At the nose of a water-cooled router spindle, this ring holds two 25 x 47 x 12 mm angular contact bearings, which see up to 0.8 kN radially at 24,000 rpm. Counting upward from the body's lower end, the bearings fill 3 to 27 mm; a nose cover enters the same 47 mm bore by 3 mm and brings four M4 screws on a 57 mm circle. Outside is a shell of 304 stainless with a 75 mm bore, opened to 77 mm over the lowest 3 mm; above, at 32 mm, stands the motor's jacket with a 53 mm bore and four M4 threads on a 64 mm circle, 45 degrees from the cover's screws. A 30 mm shaft collar turns inside from 27 to 40 mm. Coolant and dust are near, and 300 are needed a year.

The bearings must run true to shell and motor, so this piece fits both. It is turned from 80 mm bar, then ground in the bearing bore and on the shrink seat.

303 expands like the 304 shell, so the fit between them holds when warm, and it resists coolant. The seat is 75.04 mm, 0.04 mm over the shell's bore, and is shrunk in. A 76.9 mm rim, 3 mm high, stops against the shell's step. On top, a 52.95 mm spigot, 5 mm long, centres the jacket.

The 47 mm bore ends at 27 mm in a shoulder with a 41 mm opening. It supports the upper outer ring and clears the shaft's collar by 5.5 mm all round. Four M4 screws pass up to the jacket, their heads sunk 10 mm, clear of the cover. The cover's four M4 threads lie between them, 9.5 mm deep.

CAD program (CadQuery, mm):

```python
"""Front bearing seat."""

from math import cos, radians, sin
import cadquery as cq

PITCH = {2.5: 0.45, 3: 0.5, 4: 0.7, 5: 0.8, 6: 1, 8: 1.25, 10: 1.5}
TAP_DRILL = {2.5: 2.05, 3: 2.5, 4: 3.3, 5: 4.2, 6: 5, 8: 6.8, 10: 8.5}
CLEARANCE = {2.5: 2.9, 3: 3.4, 4: 4.5, 5: 5.5, 6: 6.6, 8: 9}
COUNTERBORE = {3: 6.5, 4: 8, 5: 9.5, 6: 11}
LEAD_IN = 0.5
PLAY = 0.05
SHRINK = dict(jacket=0.08, shell=0.04, rotor=0.03, ring=0.05)  # interference of the spindle's shrink fits
DEPTH = dict(boom=15, grip=8, housing=14, arm=16, buffer=7, switch=7, end=15, dowel=8, pivot=6, key=5, cover=12, cap=7.5, side=13, bracket=10, pinch=14, spindle=9.5,
             earth=7, socket=6.5, fitting=8.5, lid=8, grease=6)  # of blind threads and pin holes


def circle(diameter, angles):
    return [(diameter / 2 * cos(radians(a)), diameter / 2 * sin(radians(a))) for a in angles]


SQUARE, DIAGONAL = (0, 90, 180, 270), (45, 135, 225, 315)
B7005 = (25, 47, 12)
SHELL_BORE = 75
SHELL_LIP = (77, 3)
JACKET_Z = 32
JACKET_FOOT_BORE = 53
FRONT_BEARING_Z = 3
FRONT_SHOULDER_Z = FRONT_BEARING_Z + 2 * B7005[2]
SEAT_SCREWS = circle(64, SQUARE)
SEAT_SINK = 10
NOSE_SCREWS = circle(57, DIAGONAL)

# The points (diameter, z) of the outside and inside, chamfers included
LIP = SHELL_LIP[0] - 2 * PLAY
SEAT = SHELL_BORE + SHRINK["shell"]
FOOT = JACKET_FOOT_BORE - PLAY
TOP = JACKET_Z + 5
FRONT_SEAT_OUTER = [(LIP - 2 * 0.3, 0), (LIP, 0.3), (LIP, SHELL_LIP[1]), (SEAT, SHELL_LIP[1]),
                    (SEAT, JACKET_Z - LEAD_IN), (SEAT - 2 * LEAD_IN, JACKET_Z),
                    (FOOT, JACKET_Z), (FOOT, TOP - LEAD_IN), (FOOT - 2 * LEAD_IN, TOP)]
FRONT_SEAT_INNER = [(B7005[1] + 2 * LEAD_IN, 0), (B7005[1], LEAD_IN), (B7005[1], FRONT_SHOULDER_Z),
                    (41, FRONT_SHOULDER_Z), (41, TOP - LEAD_IN), (41 + 2 * LEAD_IN, TOP)]

body = (
    cq.Workplane("XZ")
    .polyline([(d / 2, z) for d, z in FRONT_SEAT_OUTER + FRONT_SEAT_INNER[::-1]])
    .close()
    .revolve(360, (0, 0), (0, 1))
)

# Clearance holes with a counterbore for cap screws
body = (
    body.faces("<Z")
    .workplane(origin=(0, 0, 0))
    .pushPoints(SEAT_SCREWS)
    .cboreHole(CLEARANCE[4], COUNTERBORE[4], SEAT_SINK, JACKET_Z)
)

# Blind threads, drilled three pitches deeper
body = (
    body.faces("<Z")
    .workplane(origin=(0, 0, 0))
    .pushPoints(NOSE_SCREWS)
    .cboreHole(TAP_DRILL[4], 4, DEPTH["spindle"], DEPTH["spindle"] + 3 * PITCH[4])
)

result = body
```
